The base joins the rear column of a benchtop pipetting workstation to the pedestal on which its head presses. In mm, x from the centreline, y rearward from the column's front:
- Column frames stand at x ±104, y 4 to 160, with M6 threads at y 14, 80, 146.
- Pedestal, 304 x 100, centred at y -63; its M5 screws, at x ±128, y -85 and -41, reach 11 deep.
- Side panels have M4 nuts at x ±143, y 58 and 122; a bracket's M4 screws at x ±52, y 151 reach 6 deep.
- The machine runs on 230 V. The bracket is earthed, and its screws earth the base; the frames and the pedestal are earthed from the base through their own screws.
- Six feet have M6 x 9 studs, at x ±148, y -143 and 32, and x ±135, y 148.
- 1,000 N presses down at y -63 while the column pulls up equally.
- Spilled water and 70% ethanol must drain before the column, 310 wide.
- Footprint within 700 x 400; 200 a year.

The press force runs down through the pedestal and back up the column, so one stiff plate has to join the two. I mill it from 18 mm aluminium 6061-T6 and powder coat it against spills. All threads and the sunk seats of the frame screws are masked from the powder, which would clog the threads and cut the earth.

A gutter 312 long, 12 wide and 4 deep fills most of the 17 mm between pedestal and frames. It is longer than the column is wide, and four 8 mm holes drain it through the plate.

The gutter is also the weakest section. Counting only 280 x 14 mm there, 1,000 N at 60.5 mm gives 60,500 / 9,147 = 6.6 MPa, far below yield.

The frame and panel screws come from below with their heads sunk, which leaves 11.5 mm of plate under each. The pedestal, bracket and foot threads are blind, so no liquid passes through them. The plate is 350 mm wide in front and 320 from y 45 rearward, with its top edge rounded 5 mm.

The part in FreeCAD (millimetres):

```python
"""Base."""

import FreeCAD as App
import Part
from FreeCAD import Vector

UP, DOWN = Vector(0, 0, 1), Vector(0, 0, -1)
PITCH = {3: 0.5, 4: 0.7, 5: 0.8, 6: 1, 8: 1.25}
CLEARANCE = {3: 3.4, 4: 4.5, 5: 5.5, 6: 6.6}
COUNTERBORE = {3: 6.5, 4: 7.8, 5: 9.5, 6: 11}
WASHER = {4: (9, 4.3, 0.8), 5: (10, 5.3, 1)}
FOOT_H, FOOT_STUD, BASE_T, BASE_ROUND = 17, 9, 18, 5
DECK = FOOT_H + BASE_T
BASE_X, BASE_FRONT, BASE_WAIST, BASE_R = 175, -168, 45, 20
TAIL_X = 160  # the base narrows under the column
FEET = [(s * x, y) for x, y in ((148, -143), (148, 32), (135, 148)) for s in (-1, 1)]
GUTTER, GUTTER_Y, DRAIN_D = (312, 12, 4), -2.5, 8  # under the column's front; it leads spills down through the base
SHEET = 1.52
GAP = 0.5
BACK = 171
BACK_IN = BACK - SHEET
FRONT_X = 98
FIXING_X = 143
HEAD_Y = -63
PEDESTAL_SEAT = 13
PLATE = 12
INLET_T = 1.9
INLET_Y = BACK_IN - GAP


class Bolts:
    """Like screws of one joint: their heads bear at the seats and point along way; the thread begins after the grip."""

    def __init__(self, m, length, grip, way, seats):
        self.m = m
        self.length = length
        self.grip = grip
        self.way = way
        self.seats = seats


def corners(a, b, u=0, v=0):
    return [(u + i * a / 2, v + j * b / 2) for i in (-1, 1) for j in (-1, 1)]


def row(count, step, middle=0):
    return [middle + step * (k - (count - 1) / 2) for k in range(count)]


def level(spots, z):
    return [(x, y, z) for x, y in spots]


def both(x):
    return -x, x


BOLTS = {  # the frame screws are set with thread lock
    "Frame screw": Bolts(6, 25, 11.5, DOWN, [(x, y, DECK - 11.5) for x in both(FRONT_X + PLATE / 2) for y in (14, 80, 146)]),
    "Pedestal screw": Bolts(5, 25, PEDESTAL_SEAT + WASHER[5][2], UP, level(corners(256, 44, 0, HEAD_Y), DECK + PEDESTAL_SEAT + WASHER[5][2])),
    "Inlet bracket screw": Bolts(4, 8, INLET_T, UP, [(x, INLET_Y - 18, DECK + INLET_T) for x in both(52)]),
    "Side screw": Bolts(4, 16, 11.5, DOWN, [(x, y, DECK - 11.5) for x in both(FIXING_X) for y in (58, 122)]),
}
BASE_AT = Vector(0, 0, FOOT_H)


def rounded(points, radii):
    """A face with right-angled corners, each rounded to its radius."""
    arcs = []
    for i, (p, r) in enumerate(zip(points, radii)):
        u = (points[i - 1] - p).normalize()
        v = (points[(i + 1) % len(points)] - p).normalize()
        middle = p + (u + v) * (r * (1 - 0.5 ** 0.5))
        arcs.append((p + u * r, middle, p + v * r))
    edges = []
    for i, arc in enumerate(arcs):
        edges.append(Part.Arc(*arc).toShape())
        edges.append(Part.LineSegment(arc[2], arcs[(i + 1) % len(arcs)][0]).toShape())
    return Part.Face(Part.Wire(edges))


def drill(part, spots, way, d, depth):
    """Holes that open toward way."""
    for spot in spots:
        part = part.cut(Part.makeCylinder(d / 2, depth, Vector(spot), way * -1))
    return part


def tap(part, spots, way, m, depth):
    part = drill(part, spots, way, m, depth)
    return drill(part, spots, way, m - PITCH[m], depth + 3 * PITCH[m])


def slot(start, end, width, height):
    """A round-ended slot along x, between two centres."""
    r = width / 2
    side, tip = Vector(0, r, 0), Vector(r, 0, 0)
    outline = Part.Wire([
        Part.LineSegment(start - side, end - side).toShape(),
        Part.Arc(end - side, end + tip, end + side).toShape(),
        Part.LineSegment(end + side, start + side).toShape(),
        Part.Arc(start + side, start - tip, start - side).toShape(),
    ])
    return Part.Face(outline).extrude(Vector(0, 0, height))


def seats(name, at, deeper=0):
    return [Vector(seat) - at - BOLTS[name].way * deeper for seat in BOLTS[name].seats]


def clearance_holes(part, at, *names, sunk):
    for name in names:
        bolts = BOLTS[name]
        part = drill(part, seats(name, at), bolts.way, CLEARANCE[bolts.m], bolts.grip)
        part = drill(part, seats(name, at, -sunk), bolts.way, COUNTERBORE[bolts.m], sunk)
    return part


def tapped_holes(part, at, *names):
    for name in names:
        bolts = BOLTS[name]
        part = tap(part, seats(name, at, bolts.grip), bolts.way, bolts.m, bolts.length - bolts.grip + 2 * PITCH[bolts.m])
    return part


half = [(BASE_X, BASE_FRONT), (BASE_X, BASE_WAIST), (TAIL_X, BASE_WAIST), (TAIL_X, BACK + 2)]
radii = [BASE_R, 8, 6, 8]
points = [Vector(x, y, 0) for x, y in half] + [Vector(-x, y, 0) for x, y in reversed(half)]
base = rounded(points, radii + radii[::-1]).extrude(Vector(0, 0, BASE_T))
base = base.makeFillet(BASE_ROUND, [e for e in base.Edges if e.CenterOfMass.z > BASE_T - 0.01])
base = tap(base, level(FEET, 0), DOWN, 6, FOOT_STUD + 2)
base = clearance_holes(base, BASE_AT, "Frame screw", "Side screw", sunk=BASE_T)
base = tapped_holes(base, BASE_AT, "Inlet bracket screw", "Pedestal screw")
start, end = [Vector(x, GUTTER_Y, BASE_T - GUTTER[2]) for x in both((GUTTER[0] - GUTTER[1]) / 2)]
base = base.cut(slot(start, end, GUTTER[1], GUTTER[2]))
base = drill(base, [(x, GUTTER_Y, 0) for x in row(4, 80)], DOWN, DRAIN_D, BASE_T)

result = base.removeSplitter()
Part.show(result)
```
